In a urine analyser a needle goes down into open sample tubes, draws liquid, and is washed inside and out. Heights are from the inside floor of the tube, with the lift at the bottom of its 120 mm stroke.

- The tip should stop about 2 mm above the floor, so that little sample is lost.
- The needle is soldered into a sleeve with a 1.7 mm bore. This runs down 22 mm from the carrier's top face, which is at 165 mm, and has a head 5 mm high above that face.
- Above the head, a PTFE line of 1.6 mm outside and 0.8 mm bore is joined end to end by a silicone sleeve, which needs 6 mm of grip and 1 mm of clearance.
- A fixed wash block guides the needle in a 2 mm bore.
- If the tip meets an obstacle, a spring limits the force to 2.3 N.
- No caps are pierced.
- Contact with urine, stain and cleaner; 200 machines a year, one each.

Nothing has to be pierced, so a plain length of capillary tube is enough, cut square at both ends. A blunt end is also safer for hands.

The tube is 1.6 mm outside with a 0.8 mm bore, the same as the line, so there is no step at the joint where sediment could settle. It fits the 1.7 mm sleeve with a gap for solder, and runs freely in the 2 mm guide.

The length follows from the heights. The top must be at 165 + 5 + 1 + 6 = 177 mm and the tip at 2 mm, which makes 175 mm.

Buckling is the only load case. Below the sleeve 141 mm hang free. Even without the guide, the tube holds 9.87 x 193,000 x 0.30 / (4 x 141²) = 7 N, three times the spring's limit.

Stainless steel 316 stands the liquids and takes silver solder. The cut tube is passivated.

The model, in OpenSCAD:

```openscad
// Sample needle. It hangs from z = 0, its top end, which is 177 mm above the tube's floor; the tip is at z = -175.

$fn = 96;

NEEDLE_D = 1.6;
NEEDLE_WALL = 0.4;
NEEDLE_L = 175;

eps = 0.01;

translate([0, 0, -NEEDLE_L])
    difference() {
        cylinder(d = NEEDLE_D, h = NEEDLE_L);
        translate([0, 0, -eps])
            cylinder(d = NEEDLE_D - 2 * NEEDLE_WALL, h = NEEDLE_L + 2 * eps);
    }
```
